Front end of a servo motor: it bolts to a machine and carries the shaft's front bearing. 3,000 a year.

Distances run rearwards from the mounting face; x (to the right, seen from the front) and y (up) from the axis.

- Machine: 130 mm square, pilot 110 h7 × 3, four M8 from behind on a 145 mm circle, on the diagonals.
- Bearing 62 × 16, from 8 mm; a plate clamps it from behind with four M4 on a 76 mm circle.
- Shaft seal 47 × 7, ending at 4.5 mm.
- Shaft 30 mm; its circlip, at the bearing's front face, goes on from the front and is 40 mm across when spread.
- Next housing at 54 mm: spigot 122 × 4.5 with an O-ring in a groove round it; four M6 × 80 bolts from the front at (35, 57) and its quarter turns, heads below the face; 4 mm pin at (60.5, 22.5), entering 7.5 mm.
- Brake inside, 100 mm across, from 28.8 mm back; at the top its lead eye reaches 59 mm from the axis.
- Socket on top, 20 mm square, centred at 11 mm, four M2 on a 13 mm square; its 8 mm lead shell ends 0.2 mm above the seat, with an O-ring round it, and only the leads go through.
- Bearing load 1,212 N radial, 450 N axial; torque 24.5 N m.
- Coolant outside; 105 °C.

One piece must hold the machine's pilot, the bearing and the next housing in line, with deep pockets round them. A die casting in A380 gives the pockets. Register and bearing seat are then bored in one chucking, and the pilot and seal bore are turned true to the register.

- The sides taper by 0.7° from the 130 mm face, which serves as draft.
- A flute in each corner behind the 13.5 mm flange lets the M8 screws in; 17 mm spot faces seat their washers.
- The bearing hub has a 5 mm wall, tied to the outer wall by four 3 mm ribs that run through the M4 bosses.
- The hub ends 0.2 mm short of the bearing, so the plate clamps the ring and not the hub.
- The M6 heads seat 8 mm deep, and at 6 mm high stay 2 mm below the face. The pockets are cast 7.8 mm deep, and a spot face 11 mm wide takes each seat down the last 0.2 mm. Without it the heads would not sit flat: the 0.8 mm cast radius round the pocket's floor starts 4.6 mm from the bolt's axis, and the 10 mm head would ride on it by 0.1 mm. The cutter grazes the pocket's outer wall, which keeps 2.4 mm, and its inner wall, which keeps 2.1 mm.
- Cores from front and rear hollow the ears and keep the metal even.
- The top is milled flat for the socket, with ribs under two of its screws.

CAD program (CadQuery, mm):

```python
"""Front housing.

z = 0 is the mounting face and Z points to the shaft end, so stations behind the face are negative; Y is up.
The carrier is the next housing, which continues the taper.
"""

import math
import cadquery as cq

FLANGE = 130
FLANGE_T = 13.5
FLANGE_CORNER_D = 170
FLANGE_CORNER_R = 4
MOUNT_PCD = 145
MOUNT_HOLE = 9
MOUNT_SPOT = (17, 0.4)  # spot face for an ISO 7089 M8 washer: diameter, depth
PILOT_D = 110
PILOT_H = 3
FACE_RECESS = 1.5
BODY = 128
EAR = 82  # width of a flat side
EAR_R = 2
FLUTE_R = 12
FLUTE_ROOT_R = 1.5
FRONT_L = 54
CARRIER_L = 25
CARRIER_Z = -FRONT_L
HOUSING_Z = CARRIER_Z - CARRIER_L
SLOPE = (FLANGE - BODY) / 2 / -HOUSING_Z  # the two front castings taper from the flange to the body
DRAFT = math.degrees(math.atan(SLOPE))
CORE_DRAFT = 1.5
BOSS_DRAFT = 3
STOCK = 0.6  # on the machined faces of castings
CAST_R = 0.8  # in their corners
NOSE = 0.4  # radius in turned corners
LEAD = 0.6  # lead-in chamfer
FRONT_REGISTER_D = 122
GROOVED_SPIGOT_H = 4.5
TIE_AT = (35, 57)
TIE_HOLE = 6.4
TIE_SEAT = 8
TIE_SPOT = (11, 0.2)  # spot face for an ISO 4762 M6 head, clear of the pocket's cast radius: diameter, depth
CLOCK_PIN = (4, 40)  # ISO 8752, through one ear of the carrier: the three front sections go together one way only
CLOCK_PIN_AT = (60.5, 22.5)
CLOCK_PIN_OUT = (CLOCK_PIN[1] - CARRIER_L) / 2
CLOCK_HOLE = (4.3, CLOCK_PIN_OUT + 1)  # in the sections on either side: diameter, depth
CLOCK_CORE_FROM = CLOCK_PIN_AT[1] + 4  # that ear's core stops short of the pin
THREADS = {2: (0.4, 1.6), 2.5: (0.45, 2.05), 3: (0.5, 2.5), 4: (0.7, 3.3), 5: (0.8, 4.2), 6: (1, 5)}  # pitch, drill
DRILL_POINT = 140
FRONT_BEARING = (30, 62, 16)  # 6206: bore, outside diameter, width
SEAL_OD = 47
SEAL_W = 7
SEAL_Z = 2.5  # its open side, which faces the oil and coolant outside
FRONT_BEARING_Z = -8  # front face
FRONT_BEARING_END_Z = FRONT_BEARING_Z - FRONT_BEARING[2]
FRONT_WALL_Z = -6
FRONT_THROAT_D = 42
FRONT_TOP_WALL = 7  # at most, under the brake connector
HUB_WALL = 5
RIB_T = 3
RETAINER_PCD = 76
RETAINER_BOSS_D = 9
RETAINER_BORE = 54
RETAINER_T = 4
RETAINER_NIP = 0.2  # the hub ends this short of the bearing, so that the retainer clamps the narrowest outer ring too
RETAINER_SCREW_L = 12
RETAINER_CORES = ((4.5, -9), (2.4, -16))  # each boss is cored blind from the front and from the rear: diameter and station of the tip
DEEP_DRAFT = 1.4
EAR_CORE = [(62.2, 18.5, 2.3), (62.2, 39.4, 4), (49.4, 39.4, 2.3)]  # each ear is cored from the rear
CLOCKED_EAR_CORE = [(EAR_CORE[0][0], CLOCK_CORE_FROM, 2), *EAR_CORE[1:], (57.3, CLOCK_CORE_FROM, 2)]
FLANGE_CORE = [(62.8, 11, 1.8), (62.8, 52, 2), (54, 43.5, 6), (44.5, 43.5, 1.8), (56.2, 25.5, 20)]  # and the flange from the front, as deep as the tie bolts' seats before they are spot-faced
SCREW_RIB = (4, 57.3)  # under the brake connector's screws: width, height of its crest
BRAKE_SOCKET_Z = -11
BRAKE_SEAT = 64.3
BRAKE_BASE = (20, 7)
BRAKE_FLANGE = (18, 2.2)
BRAKE_PITCH = 13
BRAKE_SHELL_D = 8
BRAKE_BASE_SCREW_L = 12


def tan(degrees):
    return math.tan(math.radians(degrees))


def polar(radius, degrees):
    return radius * math.cos(math.radians(degrees)), radius * math.sin(math.radians(degrees))


def circle_of(diameter, count, first=0):
    return [polar(diameter / 2, first + 360 * k / count) for k in range(count)]


def square_of(side):
    return [(x * side / 2, y * side / 2) for x, y in ((1, 1), (-1, 1), (-1, -1), (1, -1))]


def turned_by(point, degrees):
    c, s = polar(1, degrees)
    return (point[0] * c - point[1] * s, point[0] * s + point[1] * c)


def pinwheel(point):
    return [turned_by(point, 90 * k) for k in range(4)]


TIE_HOLES = pinwheel(TIE_AT)
MOUNT_HOLES = circle_of(MOUNT_PCD, 4, 45)
RETAINER_HOLES = circle_of(RETAINER_PCD, 4, 45)
RETAINER_TAP = (4, RETAINER_SCREW_L - RETAINER_T)  # thread, reach of the screw
BRAKE_BASE_TAP = (2, BRAKE_BASE_SCREW_L - BRAKE_BASE[1] - BRAKE_FLANGE[1])


def tap_depths(d, reach):
    """How deep a blind hole is threaded, and drilled at full diameter."""
    pitch = THREADS[d][0]
    return reach + 2 * pitch, reach + 4 * pitch


def outline(points):
    """A sketch through points; a third number rounds that corner."""
    sketch = cq.Sketch().polygon([p[:2] for p in (*points, points[0])])
    for x, y, radius in [p for p in points if len(p) > 2]:
        sketch.reset().vertices(cq.selectors.NearestToPointSelector((x, y, 0))).fillet(radius)
    return sketch.reset()


def revolved(points):
    """The half section through points (radius, z), turned about the axis."""
    return cq.Workplane("XZ").placeSketch(outline(points)).revolve(360, (0, 0, 0), (0, 1, 0))


def inside_of(contour):
    """The solid between a contour and the axis."""
    return revolved([(0, contour[0][1]), *contour, (0, contour[-1][1])])


def outside_of(contour, beyond):
    """What a lathe takes off outside a contour, which ends past the piece."""
    return revolved([*contour, (contour[-1][0], beyond), (contour[0][0], beyond)])


def drafted(sketch, start, end, angle):
    """The sketch drawn from z = start, where it is widest, to z = end."""
    return cq.Workplane("XY", origin=(0, 0, start)).placeSketch(sketch).extrude(end - start, taper=angle)


def pin(diameter, start, end, angle=BOSS_DRAFT):
    """A round boss or core pin that has that diameter at its tip, z = end."""
    return inside_of([(diameter / 2 + abs(end - start) * tan(angle), start), (diameter / 2, end)])


def core_pin(diameter, start, end, angle=BOSS_DRAFT):
    """The same with its tip rounded, for a cast bore."""
    return inside_of([(diameter / 2 + abs(end - start) * tan(angle), start), (diameter / 2, end, CAST_R), (diameter / 4, end)])


def pocket(points, start, end, angle):
    """A core that goes in from z = start, rounded at its tip."""
    return drafted(outline(points), start, end, angle).faces("<Z" if end < start else ">Z").edges().fillet(CAST_R)


def inside_corners(part):
    """Its sharp hollow edges."""
    solid = part.solids().val()
    corners = []
    for edge in solid.Edges():
        middle = edge.positionAt(0.5)
        normals = [face.normalAt(middle) for face in edge.ancestors(solid, "Face").Faces()]
        if normals[0].cross(normals[-1]).Length > 0.4:
            across = (normals[0] - normals[-1]).normalized()
            if solid.isInside(middle + across * 0.01):  # at an outside corner this would be in the open
                corners.append(edge)
    return corners


def blind_thread(d, reach):
    """A tapped hole that goes down from z = 0."""
    (threaded, drilled), core = tap_depths(d, reach), THREADS[d][1] / 2
    return inside_of([(d / 2, 1), (d / 2, -threaded), (core, -threaded), (core, -drilled), (0.01, -drilled - core / tan(DRILL_POINT / 2))])


def blind_hole(d, depth):
    """A drilled hole that goes down from z = 0."""
    return inside_of([(d / 2, 1), (d / 2, -depth), (0.01, -depth - d / 2 / tan(DRILL_POINT / 2))])


def on_face(z, points, up=1):
    """Places on a face at z that looks along +Z or -Z."""
    return [cq.Location((*p, z), (0, 1, 0), 0 if up > 0 else 180) for p in points]


def on_top(height, points):
    """Places (x, z) on a face that looks up."""
    return [cq.Location((x, height, z), (1, 0, 0), -90) for x, z in points]


def quarter_turns(first=0):
    return [cq.Location((0, 0, 0), (0, 0, 1), first + 90 * k) for k in range(4)]


def placed(tool, places):
    """Copies of a tool at those places."""
    return cq.Workplane().newObject([tool.val().moved(place) for place in places])


def growth(station):
    return (station - HOUSING_Z) * SLOPE


def rib(inner, outer, floor, top):
    """A radial rib along X."""
    plan = cq.Sketch().push([((inner + outer) / 2, 0)]).rect(outer - inner, RIB_T + 2 * abs(top - floor) * tan(CORE_DRAFT)).reset()
    return drafted(plan, floor, top, CORE_DRAFT)


HUB_END_Z = FRONT_BEARING_END_Z + RETAINER_NIP
SEAL_FLOOR_Z = SEAL_Z - SEAL_W
FRONT_FACE = [(SEAL_OD / 2 - 2, PILOT_H), (PILOT_D / 2 - LEAD, PILOT_H), (PILOT_D / 2, PILOT_H - LEAD), (PILOT_D / 2, 0, NOSE), (FLANGE_CORNER_D / 2 + 2, 0)]
FRONT_SEAL_BORE = [(SEAL_OD / 2 + LEAD, PILOT_H + 1), (SEAL_OD / 2, PILOT_H - LEAD), (SEAL_OD / 2, SEAL_FLOOR_Z, NOSE), (FRONT_THROAT_D / 2 - 1.5, SEAL_FLOOR_Z)]
FRONT_REGISTER = [(FRONT_REGISTER_D / 2 + LEAD, CARRIER_Z), (FRONT_REGISTER_D / 2, CARRIER_Z + LEAD), (FRONT_REGISTER_D / 2, CARRIER_Z + GROOVED_SPIGOT_H + 1, NOSE),
                  (FRONT_REGISTER_D / 2 - 1.5, CARRIER_Z + GROOVED_SPIGOT_H + 1)]
FRONT_BEARING_BORE = [(RETAINER_PCD / 2 + RETAINER_BOSS_D / 2 + 1, HUB_END_Z), (FRONT_BEARING[1] / 2 + LEAD, HUB_END_Z), (FRONT_BEARING[1] / 2, HUB_END_Z + LEAD),
                      (FRONT_BEARING[1] / 2, FRONT_BEARING_Z, NOSE), (RETAINER_BORE / 2, FRONT_BEARING_Z), (RETAINER_BORE / 2, FRONT_BEARING_Z + 1, NOSE),
                      (FRONT_THROAT_D / 2, FRONT_BEARING_Z + 1), (FRONT_THROAT_D / 2, SEAL_FLOOR_Z + 1.5)]
BRAKE_BASE_HOLES = [(x, BRAKE_SOCKET_Z + z) for x, z in square_of(BRAKE_PITCH)]
BRAKE_SEAT_SIZE, BRAKE_SEAT_R, BRAKE_SEAT_Z = (BRAKE_BASE[0] + 1, BRAKE_BASE[0] + 7), 3.2, BRAKE_SOCKET_Z + 2
BRAKE_LEAD_WAY = BRAKE_SHELL_D - 1
MOUNT_SEAT_Z = MOUNT_SPOT[1] - FLANGE_T


def eightfold(core):
    return [side.moved(turn) for side in (core.val(), core.val().mirror("XZ")) for turn in quarter_turns()]


def flange_cores():
    return eightfold(pocket(FLANGE_CORE, STOCK, TIE_SPOT[1] - TIE_SEAT, BOSS_DRAFT))


def front_housing_casting():
    rear, top, hub_end = CARRIER_Z - STOCK, PILOT_H + STOCK, HUB_END_Z - STOCK
    room, hub = FRONT_REGISTER_D / 2 - STOCK, FRONT_BEARING[1] / 2 + HUB_WALL
    flange = (
        cq.Sketch()
        .rect(BODY + 2 * growth(STOCK), BODY + 2 * growth(STOCK))
        .circle(FLANGE_CORNER_D / 2, mode="i")
        .reset()
        .vertices()
        .fillet(FLANGE_CORNER_R)
        .reset()
    )
    corner = (
        cq.Sketch()
        .push([(EAR + growth(rear - 1), EAR + growth(rear - 1))])
        .rect(EAR, EAR)
        .reset()
        .vertices()
        .fillet(FLUTE_R - growth(rear - 1))
        .reset()
    )
    flute = drafted(corner, rear - 1, -FLANGE_T, DRAFT).faces(">Z").edges().fillet(FLUTE_ROOT_R)

    def on_skin(p):
        return max(abs(p.x), abs(p.y)) > BODY / 2 + growth(p.z) - 0.01 or math.hypot(p.x, p.y) > FLANGE_CORNER_D / 2 - 1

    casting = (
        drafted(flange, STOCK, rear, DRAFT)
        .cut(placed(flute, quarter_turns()))
        .edges()
        .filter(lambda e: rear + 1 < e.positionAt(0.5).z < -FLANGE_T + 0.01 and on_skin(e.positionAt(0.5)))
        .fillet(EAR_R)
        .union(inside_of([(PILOT_D / 2 + 2, 0), (PILOT_D / 2 + 2, STOCK), (PILOT_D / 2 + STOCK + 0.1, STOCK, CAST_R), (PILOT_D / 2 + STOCK - 0.1, top)]))
        .cut(revolved([(hub - 8, top), (hub - 7.5, -FACE_RECESS, 1.5), (PILOT_D / 2 - 4, -FACE_RECESS, 1.5), (PILOT_D / 2 - 3.5, top)]))
        .cut(inside_of([(room, rear), (room + (rear - FRONT_WALL_Z) * tan(DEEP_DRAFT), FRONT_WALL_Z, 1.5), (hub + 0.8, FRONT_WALL_Z, 2), (hub, hub_end)]))
        .union(placed(rib(hub, room, FRONT_WALL_Z + 0.5, HUB_END_Z + 3), quarter_turns(45)))
        .union(placed(pin(RETAINER_BOSS_D, FRONT_WALL_Z + 0.5, hub_end, 2), on_face(0, RETAINER_HOLES)))
        .union(placed(pin(SCREW_RIB[0], FRONT_WALL_Z + 0.5, BRAKE_SOCKET_Z - BRAKE_BASE[0] / 2, CORE_DRAFT),
                      on_face(0, [(x, SCREW_RIB[1] + SCREW_RIB[0] / 2) for x, _ in BRAKE_BASE_HOLES[:2]])))
    )
    casting = (
        casting.newObject(inside_corners(casting))
        .fillet(CAST_R)
        .cut(core_pin(FRONT_BEARING[1] - 1.5, hub_end, FRONT_BEARING_Z - STOCK, CORE_DRAFT))
        .cut(pin(FRONT_THROAT_D - 1.4, FRONT_BEARING_Z - STOCK, SEAL_FLOOR_Z + STOCK))
        .cut(core_pin(SEAL_OD - 1.5, top, SEAL_FLOOR_Z + STOCK))
        .cut(placed(pin(MOUNT_HOLE - 1.5, -FLANGE_T, STOCK, 2), on_face(0, MOUNT_HOLES)))
        .cut(cq.Workplane().newObject(eightfold(pocket(EAR_CORE, rear, -FLANGE_T, DEEP_DRAFT))[1:]))
        .cut(pocket(CLOCKED_EAR_CORE, rear, -FLANGE_T, DEEP_DRAFT))
        .cut(cq.Workplane().newObject(flange_cores()))
    )
    for (d, end), start in zip(RETAINER_CORES, (0, hub_end)):
        casting = casting.cut(placed(pin(d, start, end, 2), on_face(0, RETAINER_HOLES)))
    return casting


def bores(diameter, depth, z, points):
    """Round cuts that go down from z."""
    return cq.Workplane("XY", origin=(0, 0, z)).pushPoints(points).circle(diameter / 2).extrude(-depth)


housing = (
    front_housing_casting()
    .cut(outside_of(FRONT_FACE, PILOT_H + 2))
    .cut(inside_of(FRONT_SEAL_BORE))
    .cut(bores(2 * FLANGE, 2, CARRIER_Z, [(0, 0)]))
    .cut(inside_of(FRONT_REGISTER))
    .cut(inside_of([(FRONT_BEARING_BORE[0][0], HUB_END_Z - 2), *FRONT_BEARING_BORE]))
    .cut(bores(MOUNT_HOLE, FLANGE_T + 0.5, 0, MOUNT_HOLES))
    .cut(bores(TIE_SPOT[0], TIE_SEAT, 0, TIE_HOLES))
    .cut(bores(TIE_HOLE, FLANGE_T - TIE_SEAT + 2, -TIE_SEAT, TIE_HOLES))
    .cut(bores(MOUNT_SPOT[0], FLANGE_T, MOUNT_SEAT_Z, MOUNT_HOLES))
    .cut(placed(blind_thread(*RETAINER_TAP), on_face(HUB_END_Z, RETAINER_HOLES, -1)))
    .cut(placed(blind_hole(*CLOCK_HOLE), on_face(CARRIER_Z, [CLOCK_PIN_AT], -1)))
)

# seat and lead hole of the brake connector
brake_seat = (
    cq.Workplane("XY")
    .box(BRAKE_SEAT_SIZE[0], 2, BRAKE_SEAT_SIZE[1], centered=(True, False, True))
    .edges("|Y")
    .fillet(BRAKE_SEAT_R)
    .translate((0, BRAKE_SEAT, BRAKE_SEAT_Z))
)
housing = (
    housing.cut(brake_seat)
    .cut(placed(bores(BRAKE_LEAD_WAY, FRONT_TOP_WALL, 0, [(0, 0)]), on_top(BRAKE_SEAT, [(0, BRAKE_SOCKET_Z)])))
    .cut(placed(blind_thread(*BRAKE_BASE_TAP), on_top(BRAKE_SEAT, BRAKE_BASE_HOLES)))
)

result = housing
```
